Cables and an air hose pass up through the middle of a robot's swivel drive. A fixed tube must keep the drive's grease away from them while the robot's head turns round it.

Heights are from the base's top seat, on the swivel axis.
- Below: a bore of 99.92 mm H8 (+0.054/0) in the iron base, from 0 down to −26. The tube is held here, grease-tight.
- Above: a lip seal for a 100 mm shaft, in the turning head, from 155 to 167. It turns at up to 90°/s, ±180°.
- The head's collar ends at 176; grease must not spill over the tube's end.
- Between them, a hollow gear shaft of 112 mm bore spins round the tube.
- Inside, a pressed-in plastic liner guards the cables. Its wall is at least 4 mm and its passage at least 75 mm.
- Yearly need: 400.

One outside diameter serves both ends. At 100 mm the tube runs in the lip seal and has a nominal 0.08 mm of interference in the base's bore, which holds it and closes the joint to grease. It also leaves 6 mm all round inside the spinning gear shaft. As the bore may be 0.054 mm wider, the outside is held to 100 k6 (+0.025/+0.003), which keeps the interference between 0.029 and 0.105 mm.

The seal's track moves at only π × 100 × 15 / 60 = 79 mm/s, so I use plain C45 without hardening. Drawn tube already has the bore, and only the outside and the mouths are turned. The outside is then ground to Ra 0.2 to 0.8 µm, as a turned track would wear the lip and let grease past.

The bore is 90 mm. That leaves a 5 mm steel wall, and room for a liner with a 5 mm wall and an 80 mm passage.

The length is 206 mm. The tube starts at −26, flush with the bore's lower end, and rises to 180, 4 mm above the head's collar. All four end edges have 1 mm chamfers: outside they lead the tube into its bore, inside they lead the liner in. They are too small for the seal's lip: the tube's end is 98 mm across, and a lip seal for a 100 mm shaft wants about 94.5 mm there. So a tapered mounting sleeve must cover the upper end while the head is lowered, or the lip may fold and leak.

CAD program (build123d, mm):

```python
"""Swivel tube. z = 0 is its lower end, 26 mm below the base's top seat; z runs up."""

from build123d import *

LEAD_IN = 1  # chamfer of the tube's end edges


def cuts(features):
    return [solid for feature in features for solid in feature.solids()]


S_SEAL = (100, 120, 12)
S_TUBE_BORE = 90


def step_in(r, z):
    """The chamfered end of a spigot of radius r, whose end face lies at z and looks down."""
    return [(r - LEAD_IN, z), (r, z + LEAD_IN)]


S_TUBE = 206


def tube_profile(d, bore, length):
    r, inner, c = d / 2, bore / 2, LEAD_IN
    return [(inner + c, 0), *step_in(r, 0), (r, length - c), (r - c, length), (inner + c, length), (inner, length - c), (inner, c)]


S_TUBE_PROFILE = tube_profile(S_SEAL[0], S_TUBE_BORE, S_TUBE)
profile = S_TUBE_PROFILE
features = ()

with BuildPart() as piece:
    with BuildSketch(Plane.XZ):
        Polygon(*profile, align=None)
    revolve(axis=Axis.Z)
    if features:
        add(cuts(features), mode=Mode.SUBTRACT)

result = piece.part
```
